- Holds the motor that lifts the carriage of a laboratory tape rig. The motor lies flat, its shaft to the rear, and drives a belt that runs upward.
- Datum: motor axis x = 0, base top z = 0, motor mounting face y = 0, rear positive.
- Motor: NEMA 23, 56.4 mm square, 76 mm long, 1.06 kg, in front of y = 0 with its axis at z = 39. Pilot 38.1 mm; four holes for M5 on a 47.14 mm square.
- Pulley hub: 20 mm across, turning from y = 2.15 rearward.
- Base: four M5 threads at x = ±18, y = -18 and -52.
- Columns stand beside it, with faces at x = -38 and x = 32.
- Belt pull: 80 N upward at y = 16, plus the belt's own tension. Motor torque: 1.15 N m.
- Dry laboratory; five a year.

The motor needs an upright face and the base a flat one, so one bent angle does the job. At five a year, laser-cut and bent S235 needs no tooling. It is 3 mm thick with a 3 mm inside bend, and painted against rust.

The foot runs forward under the motor. There is 39 - 28.2 = 10.8 mm of room there, and foot plus M5 head take 8 mm, so the foot screws go in before the motor.

The belt pulls the upright upward. At the rear row of foot holes the moment is 80 × 34 mm plus 0.2 N m from the motor's weight, about 2.9 N m. The section left there, 49 x 3 mm, sees 40 MPa, which leaves ample room for the belt's tension on top.

The width is 60 mm, which leaves 2 mm to the nearer column. The 38.5 mm opening centres the motor's pilot and lets the pulley hub turn inside it. The upright ends 31 mm above the axis, which leaves 4.7 mm of metal over the top motor holes.

The model, in build123d:

```python
"""Lift bracket."""

from build123d import *

CLEAR = {2: 2.4, 3: 3.4, 4: 4.5, 5: 5.5, 6: 6.6, 8: 9}  # clearance holes, ISO 273
BASE_T = 10
FOOT_H = 3
FOOT_SUNK = 2
DECK = BASE_T + FOOT_H - FOOT_SUNK
M23_HOLES = 47.14
M23_PILOT = 38.1
LIFT_Z = 50
BRACKET_T, BRACKET_R, BRACKET_CORNER, PILOT_PLAY = 3, 3, 3, 0.4
LIFT_BRACKET_W, LIFT_BRACKET_L, LIFT_BRACKET_TOP = 60, 64, 31
LIFT_FEET = [(x, y) for x in (-18, 18) for y in (-52, -18)]
UP = (Align.CENTER, Align.CENTER, Align.MIN)


def square(side):
    return [(x, y) for x in (-side / 2, side / 2) for y in (-side / 2, side / 2)]


def hole(d, at, along, depth, sink=0):
    """A hole from a point on a face, with a 90 degree countersink of that diameter."""
    with Locations(Plane(at, z_dir=along)):
        Cylinder(d / 2, depth, align=UP, mode=Mode.SUBTRACT)
        if sink:
            Cone(sink / 2, d / 2, (sink - d) / 2, align=UP, mode=Mode.SUBTRACT)


def outline(corners):
    """A sketch through corners (x, y), or (x, y, radius) where they are rounded."""
    with BuildSketch() as sketch:
        with BuildLine():
            Polyline([c[:2] for c in corners], close=True)
        make_face()
        for x, y, r in (c for c in corners if len(c) == 3):
            fillet(sketch.vertices().sort_by_distance((x, y, 0))[0], r)
    return sketch.sketch


def angle(foot, height, t, r):
    """Section of a bent angle: the upright's front face is x = 0, and the foot points forward."""
    return outline([(-foot, 0), (t, 0, r + t), (t, height), (0, height), (0, t, r), (-foot, t)])


axis = LIFT_Z - DECK
with BuildPart() as bracket:
    extrude(Plane.YZ * angle(LIFT_BRACKET_L, axis + LIFT_BRACKET_TOP, BRACKET_T, BRACKET_R), LIFT_BRACKET_W / 2, both=True)
    fillet(bracket.edges().filter_by(Axis.Y).group_by(Axis.Z)[-1] + bracket.edges().filter_by(Axis.Z).group_by(Axis.Y)[0], BRACKET_CORNER)
    hole(M23_PILOT + PILOT_PLAY, (0, 0, axis), (0, 1, 0), BRACKET_T)  # NEMA 23 face
    for x, z in square(M23_HOLES):
        hole(CLEAR[5], (x, 0, axis + z), (0, 1, 0), BRACKET_T)
    for x, y in LIFT_FEET:
        hole(CLEAR[5], (x, y, 0), (0, 0, 1), BRACKET_T)

result = bracket.part
```
